The air-pressure sensor that lets a toy quadcopter hold its height is upset by draught from the propellers and by light. Shield it, but let slow pressure changes through.

The sensor stands 1 mm tall on the circuit board. Directly above it, 4.0 mm from the board's face, is a cross of two ribs on the body's upper shell, each 4.6 mm long and 0.9 mm wide. The shield arrives with that shell when the body is closed, and leaves with it for repair. Nothing sticky may touch the sensor's port, and the pressure on the sensor must stay light. One per craft, 100,000 a year.

Air has to pass slowly, so the shield is a pad of soft open-cell polyurethane foam. Closed cells would seal the port. The foam is black, because pale foam would let light through to the sensor.

The gap between sensor and ribs is 4.0 − 1.0 = 3.0 mm. A 4 mm pad is squeezed by a quarter: enough to stay in contact if the shell sits a little high, and soft enough not to strain the sensor.

It is 5 x 5 mm, slightly larger than the 4.6 mm cross, so the whole cross bears on it. Only the face toward the shell is adhesive. The dry face rests on the port, and the pad lifts away with the shell.

Die cutting from self-adhesive sheet makes it in one stroke. The corners have a 1 mm radius, which leaves no sharp tips to peel.

The model, in CadQuery:

```python
"""Barometer foam."""

import cadquery as cq

BAROMETER_FOAM = (5, 5, 4)
size = BAROMETER_FOAM

result = (
    cq.Workplane("XY")
    .rect(*size[:2])
    .extrude(size[2])
    .edges("|Z")
    .fillet(1)
)
```
